- Ties the upper edge of a robot's side cover to a steel shelf inside; one on each side.
- Datum: the shelf's top, on the line of two M4 threads 70 mm apart.
- The shelf's edge is 14 outboard of that line.
- Cover: 3 mm ABS, gently curved. Its inside is 43 outboard at shelf level and leans in about 3 mm over the next 32 up.
- A driver reaches the screws only from straight above, through 9 mm holes.
- When two people lift the 45 kg machine by its covers, one side may put 220 N upward on the lug.
- No fixing may show outside.
- Need: 200 a year.

The lug bridges 29 mm from a leaning, curved wall to the edge of a flat shelf, and reaches 43 mm to its screws. I make it an angle: a 6 mm foot on the shelf and an upright pad on the wall. Printing in PA12 gives the pad the wall's own curve, so the bond line stays at 0.1 mm.

The pad is 100 mm long, 32 mm high and 3.9 mm thick. That gives 3,200 mm² of bond, or 0.07 MPa under 220 N.

Lifting bends the foot at its screw holes: 220 × 43 = 9,500 N mm. With two 5 mm holes out of the 100 mm length, the section is 90 × 6² / 6 = 540 mm³, which sees about 18 MPa. The foot runs 10 mm inboard of the screws, as a heel to pry against. The holes leave 1 mm of play round M4, since the bonded cover never sits exactly.

The model, in FreeCAD:

```python
"""Cover lug, drawn where the left one stands in the robot: x runs to the rear, y to the right and z up, from the floor under the drive axle.
The brief's datum, midway between the threads, is at (32, -168, 262). The right lug is the same part, turned half round."""

import math
import FreeCAD as App
import Part
from FreeCAD import Vector

WALL = 3  # of the cover
GLUE = 0.1  # bond line
SEAM_Z = 318  # seam over the side cover
SKIN = [(-40, -275, 339, 221, 3.6, 3.9), (200, -272, 336, 218, 3.6, 3.9), (260, -269, 334, 214, 3.6, 3.9), (SEAM_Z, -262, 331, 208, 3.6, 3.8),
        (400, -245, 324, 197, 3.4, 3.7), (480, -223, 311, 182, 3.2, 3.5), (550, -196, 297, 162, 2.9, 3.1), (610, -156, 279, 138, 2.7, 2.7),
        (645, -119, 264, 116, 2.6, 2.5), (662, -94, 249, 95, 2.5, 2.3), (672, -72, 215, 72, 2.4, 2.2), (680, -42, 152, 44, 2.2, 2.1), (684, 0, 70, 15, 2, 2)]
BAND_LEVELS = (-40, 345)
SHEET = 2  # thickness of the shelf
SHELF_Z = 260
SHELF_TOP = SHELF_Z + SHEET
SIDE_LUG_X = 32
LUG_Y = 168
LUG_PITCH = 70
LUG_L = 100


def polar(r, degrees):
    return r * math.cos(math.radians(degrees)), r * math.sin(math.radians(degrees))


def block(x, y, z):
    """A box between the given bounds."""
    (x0, x1), (y0, y1), (z0, z1) = sorted(x), sorted(y), sorted(z)
    return Part.makeBox(x1 - x0, y1 - y0, z1 - z0, Vector(x0, y0, z0))


def rod(d, start, end):
    """A cylinder from one point to another."""
    way = Vector(end) - Vector(start)
    return Part.makeCylinder(d / 2, way.Length, Vector(start), way)


def skin_rows(levels, count):
    """Rows of the skin at even steps between two levels, on curves that never overshoot the given rows."""
    steps = [math.hypot(b[0] - a[0], sum(abs(b[i] - a[i]) for i in (1, 2, 3)) / 3) for a, b in zip(SKIN, SKIN[1:])]
    rates = [[(v - u) / h for u, v in zip(a, b)] for a, b, h in zip(SKIN, SKIN[1:], steps)]
    slopes = [rates[0], *([2 * p * q / (p + q) if p * q > 0 else 0 for p, q in zip(a, b)] for a, b in zip(rates, rates[1:])), rates[-1]]
    first, last = (sum(h * min(max((z - a[0]) / (b[0] - a[0]), 0), 1) for a, b, h in zip(SKIN, SKIN[1:], steps)) for z in levels)
    rows = []
    for i in range(count):
        s, k = first + i * (last - first) / (count - 1), 0
        while k < len(steps) - 1 and s > steps[k]:
            s, k = s - steps[k], k + 1
        t, h = s / steps[k], steps[k]
        rows.append([(1 + 2 * t) * (1 - t) ** 2 * a + t * (1 - t) ** 2 * h * p + t * t * (3 - 2 * t) * b + t * t * (t - 1) * h * q
                     for a, b, p, q in zip(SKIN[k], SKIN[k + 1], slopes[k], slopes[k + 1])])
    return rows


def skin_ring(z, nose, tail, half, ahead, behind, count=28):
    points = []
    for i in range(count):
        c, s = polar(1, 360 * i / count)
        n = behind if c > 0 else ahead
        r = (abs(c) ** n + abs(s) ** n) ** (-1 / n)
        points.append(Vector((nose + tail) / 2 + r * c * (tail - nose) / 2, r * s * half, z))
    return points


def skin(levels, depth=0):
    """The body between two levels, or what lies a given depth under its surface."""
    rings = [skin_ring(*row) for row in skin_rows(levels, 9)]
    sections = []
    for k, ring in enumerate(rings):
        above, below = rings[min(k + 1, len(rings) - 1)], rings[max(k - 1, 0)]
        points = [p - (ring[(i + 1) % len(ring)] - ring[i - 1]).cross(above[i] - below[i]).normalize() * depth for i, p in enumerate(ring)]
        if k in (0, len(rings) - 1):
            level = sum(p.z for p in points) / len(points)
            points = [Vector(p.x, p.y, level) for p in points]
        curve = Part.BSplineCurve()
        curve.interpolate(Points=points, PeriodicFlag=True, Parameters=[float(i) for i in range(len(points) + 1)])
        sections.append(Part.Wire([curve.toShape()]))
    return Part.makeLoft(sections, True, False, False, 8)


def wall_block(levels, x, z, height):
    """A foot with an upright pad that is bonded to the left wall."""
    outer = skin(levels, WALL + GLUE).common(block((x - LUG_L / 2, x + LUG_L / 2), (-300, 10 - LUG_Y), (z, z + height)))
    inner = skin(levels, 2 * WALL + 1).common(block((x - LUG_L, x + LUG_L), (-300, 0), (z + 6, z + height + 1)))
    return outer.cut(inner)


lug = wall_block(BAND_LEVELS, SIDE_LUG_X, SHELF_TOP, 32)
for x in (SIDE_LUG_X - LUG_PITCH / 2, SIDE_LUG_X + LUG_PITCH / 2):
    lug = lug.cut(rod(5, (x, -LUG_Y, SHELF_TOP), (x, -LUG_Y, SHELF_TOP + 6)))

result = lug.removeSplitter()
Part.show(result)
```
